Design the dark front of a patrol robot's head, which hides the mounting plate behind it and lets cameras, lamps and sounders through. It fits from inside against a 3 mm head shell that leans back 7.5° and is crowned to a 3 m radius. The shell's opening is 258 mm wide at the neck seam and narrows to 164 mm at 591 mm above it. Heights above that seam, all on the centre line: lamp 220 × 26 mm at 78; oval sounders, about 94 × 46, at 153 and 242; dome camera, 76 diameter, at 353; thermal camera's hood, 54 diameter, at 426; depth camera, 124 × 29, at 499; lamp 120 × 26 at 561. The mounting plate lies 30 mm behind the shell's outside. It is used indoors, within reach of hands. Yearly need: 40.

One large, slightly curved sheet with seven holes suits vacuum forming and a router at 40 a year. Smoked polycarbonate is tough enough for a public lobby and dark enough to hide the plate.

The sheet is 3 mm thick and follows the inside of the head shell with 0.1 mm for glue. It laps 10 mm behind the opening at the sides and top, which makes the bonding land and hides its cut edge.

Every device gets its own hole with 1 mm of room all round, so none has to look through the sheet. For the thermal camera this is essential, because polycarbonate blocks long-wave infrared. The tightest place is the web between the dome and thermal holes, 6.6 mm wide; the router must not wander there.

The part in CadQuery (millimetres):

```python
"""Front face, looking to -Y. Heights are from the floor, where the origin lies under the robot's middle; the neck seam is at NECK.
At the end the sheet is turned upright about that origin, which shifts it from those heights."""

import math
import cadquery as cq

HEIGHT = 1700
WALL, GAP, BOND = 3, 1.5, 0.1  # shell wall, seam between shells, glue line
FRONT_CROWN = 3000  # radius of the front, seen from above
NECK = 1084
HEAD = [(NECK - 24, 203, 64), (1290, 181, 60), (1500, 157, 54), (HEIGHT + 10, 129, 48)]
HEAD_DEPTH, CROWN_RADIUS, HEAD_DRAFT = 223, 24, 2  # half depth at the neck
HEAD_LEAN = 7.5
FACE_TOP, FACE_HALF, FACE_LAP = 1675, (129, 82), 10  # half width at the neck and at the top
LAMPS = {"lower": (1162, 220, 11), "upper": (1645, 120, 6)}  # height, length, number of LEDs
LAMP_HIGH = 26
PORT_Z, PORT_SIZE = (1237, 1326), (96, 46)  # oval ports of buzzer and loudspeaker
DOME_Z, DOME_D = 1437, 76
THERMAL_Z = 1510
THERMAL_HOOD = (54, 8)
DEPTH_CAMERA_Z, DEPTH_CAMERA = 1583, (124, 29, 26)


def sin(degrees):
    return math.sin(math.radians(degrees))


def cos(degrees):
    return math.cos(math.radians(degrees))


def tan(degrees):
    return math.tan(math.radians(degrees))


def plan(z, half_width, half_depth, radius, bulge, inset):
    """A level section of the tower: crowned front and rear, sides that meet in a ridge."""
    x, crown = half_width - inset - bulge, FRONT_CROWN - inset
    y = half_depth - inset - crown + math.sqrt(crown**2 - x**2)
    wire = (
        cq.Workplane("XY", origin=(0, 0, z))
        .moveTo(-x, -y)
        .threePointArc((0, -(half_depth - inset)), (x, -y))
        .lineTo(x + bulge, 0)
        .lineTo(x, y)
        .threePointArc((0, half_depth - inset), (-x, y))
        .lineTo(-(x + bulge), 0)
        .close()
        .val()
    )
    return wire.fillet2D(radius - inset, [v for v in wire.Vertices() if abs(v.Center().y) > 1])


def head_depth(z):
    return HEAD_DEPTH - (z - NECK) * tan(HEAD_LEAN)


def head(inset=0):
    """The front half of the head as one solid; sides and crown have draft from the parting at y = 0."""
    sections = [
        plan(z, half, head_depth(z), radius, head_depth(z) * tan(HEAD_DRAFT), inset / cos(HEAD_LEAN))
        for z, half, radius in HEAD
    ]
    top = HEIGHT - inset
    front_half = (
        cq.Workplane("YZ")
        .polyline([(0, 0), (0, top), (-400, top - 400 * tan(HEAD_DRAFT)), (-400, 0)])
        .close()
        .extrude(400, both=True)
    )
    return (
        cq.Workplane(obj=cq.Solid.makeLoft(sections))
        .intersect(front_half)
        .faces(">Z")
        .edges("not >Y")
        .fillet(CROWN_RADIUS - inset)
    )


FACING = cq.Vector(0, -cos(HEAD_LEAN), sin(HEAD_LEAN))
THROUGH = cq.selectors.ParallelDirSelector(FACING)
BEHIND, DEEP = -40, 50


def slope(z):
    """A workplane behind the head's leaning front, at a height: x to the right, y up the slope."""
    plane = cq.Plane(origin=(0, -head_depth(z), z), xDir=(1, 0, 0), normal=FACING)
    return cq.Workplane(plane).workplane(offset=BEHIND)


def face_blank(grow):
    """The opening for the face, as a prism through the head's front."""
    high = (FACE_TOP - NECK) / cos(HEAD_LEAN)
    taper = (FACE_HALF[0] - FACE_HALF[1]) / high
    low_half, high_half = FACE_HALF[0] + grow + 20 * taper, FACE_HALF[1] + grow
    return (
        slope(NECK)
        .polyline([(-low_half, -20), (low_half, -20), (high_half, high + grow), (-high_half, high + grow)])
        .close()
        .extrude(DEEP)
        .edges(THROUGH)
        .edges(">Z")
        .fillet(8 + grow)
    )


def rounded(z, size, radius):
    return slope(z).rect(*size).extrude(DEEP).edges(THROUGH).fillet(radius)


def port(z, grow):
    """An oval of four arcs."""
    a, b = PORT_SIZE[0] / 2 + 8, PORT_SIZE[1] / 2
    arc = (a**2 + b**2) / (2 * b)
    a, b = math.sqrt((arc + grow) ** 2 - (arc - b) ** 2), b + grow
    wire = slope(z).moveTo(-a, 0).threePointArc((0, b), (a, 0)).threePointArc((0, -b), (-a, 0)).close().val()
    return slope(z).add(wire.fillet2D(14 + grow, wire.Vertices())).toPending().extrude(DEEP)


# with 1 mm round what looks through them
openings = [rounded(z, (long + 2, LAMP_HIGH + 2), 6) for z, long, _ in LAMPS.values()]
openings.append(slope(DOME_Z).circle(DOME_D / 2 + 1).extrude(DEEP))
openings += [port(z, 1) for z in PORT_Z]
openings.append(slope(THERMAL_Z).circle(THERMAL_HOOD[0] / 2 + 1).extrude(DEEP))
openings.append(rounded(DEPTH_CAMERA_Z, (DEPTH_CAMERA[0] + 2, DEPTH_CAMERA[1] + 2), 15))

below_neck = cq.Workplane("XY").box(500, 250, NECK + GAP / 2, centered=(True, False, False)).translate((0, -250, 0))

part = (
    face_blank(FACE_LAP)
    .cut(below_neck)
    .intersect(head(WALL + BOND))
    .cut(head(2 * WALL + BOND))
)
for opening in openings:
    part = part.cut(opening)

result = part.rotate((0, 0, 0), (1, 0, 0), HEAD_LEAN)
```
